This is the drive wheel's body for an indoor guide robot; ten are needed a year. Distances run outward from the shoulder on the axle against which the wheel is clamped.

- The axle is 12 mm across and ends at 12.5 mm, with an M5 thread for an end screw and washer. A 4 mm wide key, 10 mm long, stands 1.5 mm proud.
- A fixed hub, 50 mm across, ends 1 mm inboard of the shoulder.
- A polyurethane tyre, 130 mm inside and 40 mm wide, is bonded on from -10 to 30 mm.
- Outside it, up to 44 mm, sits a loose plastic anti-tip ring. Its bore is 130.2 mm, widened to 134.4 mm over the outer 2 mm. The wheel has to stop it coming off outward; the tyre holds it on the other side.
- Loads: 6.3 Nm when the brake closes, 105 N on the tyre, and 180 N on the ring at 42 mm when the robot leans.

Tyre and ring both have to pass over the rim, so it is a plain 130 mm cylinder, 54 mm long, with a lip only at its outer end. The lip is 134 mm across and 2 mm wide. The ring slides on from the inner side up to it, and the tyre shuts it in.

The web starts 10 mm in from the inner end, which lets the fixed hub reach into the rim. It is 13 mm thick, 0.5 mm more than the axle's length, so the end screw clamps the wheel and not the axle. The brake puts 6.3 Nm / 6 mm = 1,050 N on the key. On its 6 mm straight length that is 117 MPa, which 6061-T6 bears.

Rim, lip, inner recess and bore are turned in one chucking and run true to each other. Six 25 mm holes lighten the web; the keyway is broached, and the wheel is anodised.

CAD program (OpenSCAD, mm):

```openscad
// Wheel. Z points outward and is 0 at the rim's inner end, 10 mm inboard of the axle's shoulder.
// The anti-tip ring (GLIDE) and then the tyre go on from the inner side, up to its lip.

$fn = 192;
eps = 0.01;

EDGE = 0.3;
WHEEL_W = 40;
RIM_D = 130;
RIM_BORE = 120;
WEB_AT = 10;
WEB_T = 13;
WHEEL_HOLES = 6;
WHEEL_HOLE_D = 25;
WHEEL_HOLE_R = 38;
GLIDE_W = 14;
RIM_LIP = [134, 2];
AXLE_D = 12;
WHEEL_KEY = [4, 10];
RIM_W = WHEEL_W + GLIDE_W;

// A solid of revolution about Z from its (diameter, z) corners.
module turned(profile) {
    rotate_extrude()
        polygon([for (p = profile) [p[0] / 2, p[1]]]);
}

WHEEL_KEYWAY = AXLE_D / 2 + 1.8;
RIM = [
    [RIM_D - 2 * EDGE, 0],
    [RIM_D, EDGE],
    [RIM_D, RIM_W - RIM_LIP[1]],
    [RIM_LIP[0], RIM_W - RIM_LIP[1]],
    [RIM_LIP[0], RIM_W - EDGE],
    [RIM_LIP[0] - 2 * EDGE, RIM_W]
];

difference() {
    turned(concat([[AXLE_D, 0]], RIM, [[AXLE_D, RIM_W]]));

    // Recesses on either side of the web
    translate([0, 0, -eps])
        cylinder(h = WEB_AT + eps, d = RIM_BORE);
    translate([0, 0, WEB_AT + WEB_T])
        cylinder(h = RIM_W - WEB_AT - WEB_T + eps, d = RIM_BORE);

    // Chamfer at the inner end of the axle's bore
    translate([0, 0, WEB_AT - eps])
        cylinder(h = EDGE + 2 * eps, r1 = AXLE_D / 2 + EDGE + eps, r2 = AXLE_D / 2 - eps);

    // Holes through the web
    for (k = [0 : WHEEL_HOLES - 1])
        rotate([0, 0, 30 + 360 / WHEEL_HOLES * k])
            translate([WHEEL_HOLE_R, 0, -eps])
                cylinder(h = RIM_W + 2 * eps, d = WHEEL_HOLE_D);

    // Keyway
    translate([0, -WHEEL_KEY[0] / 2, -eps])
        cube([WHEEL_KEYWAY, WHEEL_KEY[0], RIM_W + 2 * eps]);
}
```
